The lower half of a dog kennel's side wall must be closed against splashes, over an opening 640 mm deep and 440 mm high between two posts and two rails, all 20 mm square tube with flush inner faces. A drip strip 640 mm long is welded to its room side, with a leg from 52 to 64 mm above the opening's lower edge, and leads urine to a tray. A dog may lean outward on the wall with 200 N; disinfectant is used daily, and the yearly need is 4,000.

Placed on the room side of the frame, a flat sheet needs no flanges: a leaning dog presses it onto the tubes instead of pulling at its welds. So this is a plain rectangle of 0.6 mm DC01, 660 x 460 mm, which laps all four tubes by 10 mm.

That lap is half a tube's width. It leaves room to stitch weld the edge to the tube, and takes up a frame that is a millimetre or two out of square. Urine runs down one unbroken face to the drip strip, with no ledge on the way.

The sheet is laser cut from stock thickness, with no holes and no folds, and either face can be turned to the room. It is powder coated after welding, together with its frame and strip.

Stitches alone don't close the wall against splashes: between them the lap stays open, and along the top it faces upward, so urine and disinfectant that run down the upper rail get in behind the sheet, where powder hardly reaches and the steel rusts. The drip strip's leg laps the sheet in the same way, so some urine runs down behind it and misses the tray. On the outside, the lap faces upward along the lower rail, and takes in what runs down the sheet there. So after coating, a bead of MS polymer sealant 3 mm wide is run along all four edges on the room side, where the lap leaves half the tube's width free for it, and smoothed flush with the sheet. Another is run along the upper edge of the strip's leg, and a third on the outside, in the corner between the sheet and the lower rail. This third bead only fills the 2 mm groove at the rail's rounded edge, level with the rail's top, because the heads of the castor screws sit on that rail 3 mm from the sheet. Together the beads are 2,240 + 640 + 640 = 3,520 mm long, so each wall takes 3.5 m of sealing by hand.

CAD program (FreeCAD, mm):

```python
"""Side sheet."""

import FreeCAD as App
import Part
from FreeCAD import Vector

DEPTH = 720
CASTOR_H = 120
TUBE = 20
SHEET = 0.6
INNER_D = DEPTH - 2 * TUBE
RAIL_TOP = CASTOR_H + TUBE
MID_RAIL_Z = 590
SHEET_LAP = 10  # half a tube, so that a 3 mm bead of sealant has room beside the sheet
MESH_SPAN = INNER_D - 2 * TUBE
SIDE_SHEET = (MESH_SPAN + 2 * SHEET_LAP, MID_RAIL_Z - RAIL_TOP - TUBE / 2 + 2 * SHEET_LAP)


def sheet(length, width):
    return Part.makeBox(length, width, SHEET, Vector(-length / 2, -width / 2, 0))


result = sheet(*SIDE_SHEET)
Part.show(result)
```
